The engine of a slope mower draws air through an opening in the front panel. This cover keeps growth out of it.

Heights are from the ground, widths from the machine's middle.
- The panel is flat and leans 30 degrees, with its foot to the rear.
- The opening begins at 356 mm height, 174 mm to each side, and widens to 335 mm at 254 mm height, where the panel ends. It has no lower edge.
- M5 threads, square to the panel: on its front face at 130 mm to each side, height 377, and at 338 mm, height 278.
- Lamps of 92 x 18 mm are centred 317 mm to each side at height 349. Their outer ends slope down at 50 degrees. Keep clear.
- At least 80 cm² of openings in the front face, none that passes a stick of 15 mm.
- Stems and stones strike it, and paint would soon be scratched off.
- 600 a year.

Since paint would not last, the grille is bare 304 stainless, 2 mm thick, laser-cut and folded from one sheet.

A flat cover would lie close against the leaning panel. The middle therefore drops more steeply than the panel, and its lower edge stands about 40 mm ahead of it. That makes an air space behind the slots. Left open, its underside would let growth reach in from below, through a gap 34 mm deep and 446 to 678 mm wide, far more than a 15 mm stick needs. The lower edge therefore has a lip, folded back level from the same sheet. If it ended at the panel's foot, 35 mm would still be open between it and the chassis's front tube. So it runs 59 mm back and stops 10 mm short of the tube. Behind the fold, which is 430 mm long, it widens under the cheeks and the panel's foot to 732 mm, 10 mm short of the chassis wall on each side. No gap round it passes a 15 mm stick. Triangular cheeks close the sides and run into a flat rim, which takes four screws and passes below the lamps.

Eight slots, 14 mm wide and about 90 mm long, open 99 cm². They fan outward toward the foot, as the opening does, with at least 27 mm of metal between them. Several bends meet at each upper corner of the middle, so a 12 mm relief hole there keeps the sheet from tearing.

The part in build123d (millimetres):

```python
"""Grille."""

from itertools import combinations
from math import acos, atan2, cos, degrees, hypot, radians, sin, tan
from build123d import *

RIGHT, LEFT = SIDES = (-1, 1)
WALL_Y = 382
FACE_X = 512
FACE_Z = 385
FACE_LEAN = 30
SKIN_T = 2
GRILLE_TOP, GRILLE_CREASE, GRILLE_CHIN, GRILLE_APEX = (189, 388), (178, 354), (471, 223, 244), (339, 252)
GRILLE_LIP = [(GRILLE_CHIN[0], 215), (465, 215), (430, 366, 3), (412, 366, 3)]  # x and y of one half; ends 10 mm short of the chassis's front tube and walls
GRILLE_SCREWS_AT = [(130, 376), (338, 277)]  # y and height on the grille's front face; the screws meet the panel 1 mm higher
SLOTS, SLOT_WIDTH, SLOT_TOP, SLOT_FOOT = 8, 14, (148, 20), (173, 96)  # outermost slot: y, and distance below the crease
CLEAR = {3: 3.4, 4: 4.5, 5: 5.5, 6: 6.6, 8: 9, 10: 11, 12: 13}


def polar(length, angle):
    return length * cos(radians(angle)), length * sin(radians(angle))


def seat(at, axis, x=None):
    """Where a part bears: its own z points along axis."""
    return Location(Plane(origin=at, x_dir=x, z_dir=axis))


def flipped(corners):
    return [(x, -y, *rest) for x, y, *rest in corners]


def both_sides(half):
    return [*half, *reversed(flipped(half))]


def lap(*wheels):
    """The taut line round circles (x, y, radius), given anticlockwise."""
    pairs = list(zip(wheels, wheels[1:] + wheels[:1]))
    leave = [degrees(atan2(b[1] - a[1], b[0] - a[0]) - acos((a[2] - b[2]) / hypot(b[0] - a[0], b[1] - a[1]))) for a, b in pairs]
    edges = []
    for (a, b), start, end in zip(pairs, leave[-1:] + leave, leave):
        rim = lambda wheel, angle: Vector(wheel[:2]) + Vector(polar(wheel[2], angle))
        edges += [Edge.make_three_point_arc(rim(a, start), rim(a, start + (end - start) % 360 / 2), rim(a, end)), Edge.make_line(rim(a, end), rim(b, end))]
    return Wire(edges)


def facet(corners):
    """A flat face through corners (x, y, z); a fourth number rounds that corner."""
    face = Face(Wire.make_polygon([Vector(*c[:3]) for c in corners]))
    for c in corners:
        if len(c) == 4:
            face = face.fillet_2d(c[3], [face.vertices().sort_by_distance(c[:3])[0]])
    return face


def holes(places, d, depth=8):
    with Locations(*places):
        Hole(d / 2, depth)


def slot(place, a, b, width, depth=8):
    """A round-ended slot from a to b on the face at place."""
    extrude(place * Face(lap((*a, width / 2), (*b, width / 2))), depth, both=True, mode=Mode.SUBTRACT)


def folded(t, r, *facets, corners=()):
    """Sheet of thickness t behind flat facets, bent to the inside radius r wherever two share an edge, with reliefs.
    The first facet runs anticlockwise seen from outside; each further one joins an earlier one. corners: where several bends meet in a relief hole."""
    rings = [[Vector(*c[:3]) for c in f] for f in facets]
    faces, bends = [facet(f) for f in facets], []
    sides = lambda ring: zip(ring, ring[1:] + ring[:1])
    normal = lambda ring: sum((a.cross(b) for a, b in sides(ring)), Vector()).normalized()
    for i, j in sorted(combinations(range(len(facets)), 2), key=lambda pair: pair[1]):
        for (a, b), (c, d) in ((p, q) for p in sides(rings[i]) for q in list(sides(rings[j]))):
            way = (b - a).normalized()
            spans = [(0, (b - a).length), sorted((p - a).dot(way) for p in (c, d))]
            start, end = max(s[0] for s in spans), min(s[1] for s in spans)
            if end - start < t or any((p - a).cross(way).length > 0.001 for p in (c, d)):
                continue
            if (d - c).dot(way) > 0:
                rings[j].reverse()
            inward = normal(rings[i]).cross(way), way.cross(normal(rings[j]))
            angle, ridge = normal(rings[i]).get_angle(normal(rings[j])), normal(rings[i]).dot(inward[1]) < 0
            setback = (r + t * ridge) * tan(radians(angle / 2))
            for k, across, span in zip((i, j), inward, spans):
                strip = lambda u, v, depth: facet([tuple(a + way * p + across * q) for p, q in ((u, -1), (v, -1), (v, depth), (u, depth))])
                reliefs = [strip(u, u + t, setback + t / 2) for u, room in ((start - t, start - span[0]), (end, span[1] - end)) if room > t + 0.01]
                faces[k] = faces[k].cut(strip(start - t, end + t, setback), *reliefs).faces().sort_by(SortBy.AREA)[-1]
            bends.append((i, j, a, way, inward, setback, angle, ridge, start, end))
            break
    for corner in corners:
        faces = [face.cut(Face(Wire.make_circle(3 * t, Plane(corner, z_dir=normal(ring))))).face() if Vector(corner) in ring else face for face, ring in zip(faces, rings)]
    solids = [Solid.extrude(face, normal(ring) * -t) for face, ring in zip(faces, rings)]
    for i, j, a, way, inward, setback, angle, ridge, start, end in bends:
        for k, across in zip((i, j), inward):
            on_line = [(Vector(v) - a).dot(way) for v in faces[k].vertices() if abs((Vector(v) - a).dot(across) - setback) < 0.001]
            start, end = max(start, min(on_line)), min(end, max(on_line))
        out, root = normal(rings[i]), a + inward[0] * setback
        section = facet([tuple(root + way * u - out * v) for u, v in ((start, 0), (end, 0), (end, t), (start, t))])
        solids.append(Solid.revolve(section, angle, Axis(root - out * (r + t), way) if ridge else Axis(root + out * r, -way)))
    add(solids[0].fuse(*solids[1:]) if bends else solids[0])


FACE_OUT = Vector(cos(radians(FACE_LEAN)), 0, -sin(radians(FACE_LEAN)))
on_face = lambda y, z, proud=0: (FACE_X + (z - FACE_Z) * tan(radians(FACE_LEAN)) + proud / FACE_OUT.X, y, z)
face_seat = lambda y, z, proud=0: seat(on_face(y, z, proud), FACE_OUT, (0, 1, 0))
GRILLE_SCREWS = [face_seat(s * y, z, SKIN_T) for s in SIDES for y, z in GRILLE_SCREWS_AT]

top, crease, apex = [on_face(*at, SKIN_T) for at in (GRILLE_TOP, GRILLE_CREASE, GRILLE_APEX)]
cheek = [crease, GRILLE_CHIN, apex]
rim = [crease, apex, on_face(WALL_Y - 6, GRILLE_APEX[1] + 3, SKIN_T), on_face(345, 294, SKIN_T), on_face(GRILLE_TOP[0] + 7, GRILLE_TOP[1] - 3, SKIN_T)]
lip = [(x, y, GRILLE_CHIN[2], *r) for x, y, *r in GRILLE_LIP]  # closes the underside; joined only to the middle, and free of the cheeks
down = Vector(GRILLE_CHIN[0] - crease[0], 0, GRILLE_CHIN[2] - crease[2])
middle = seat((crease[0], 0, crease[2]), down.cross(Vector(0, 1, 0)), (0, 1, 0))
with BuildPart() as grille:
    folded(SKIN_T, SKIN_T, both_sides([GRILLE_CHIN, crease]), both_sides([crease, top]), cheek, rim, flipped(cheek), flipped(rim), both_sides(lip), corners=both_sides([crease]))  # relief holes
    for k in range(SLOTS):
        share = 2 * k / (SLOTS - 1) - 1
        slot(middle, (share * SLOT_TOP[0], -SLOT_TOP[1]), (share * SLOT_FOOT[0], -SLOT_FOOT[1]), SLOT_WIDTH, 3)
    holes(GRILLE_SCREWS, CLEAR[5], 3)

result = grille.part
```
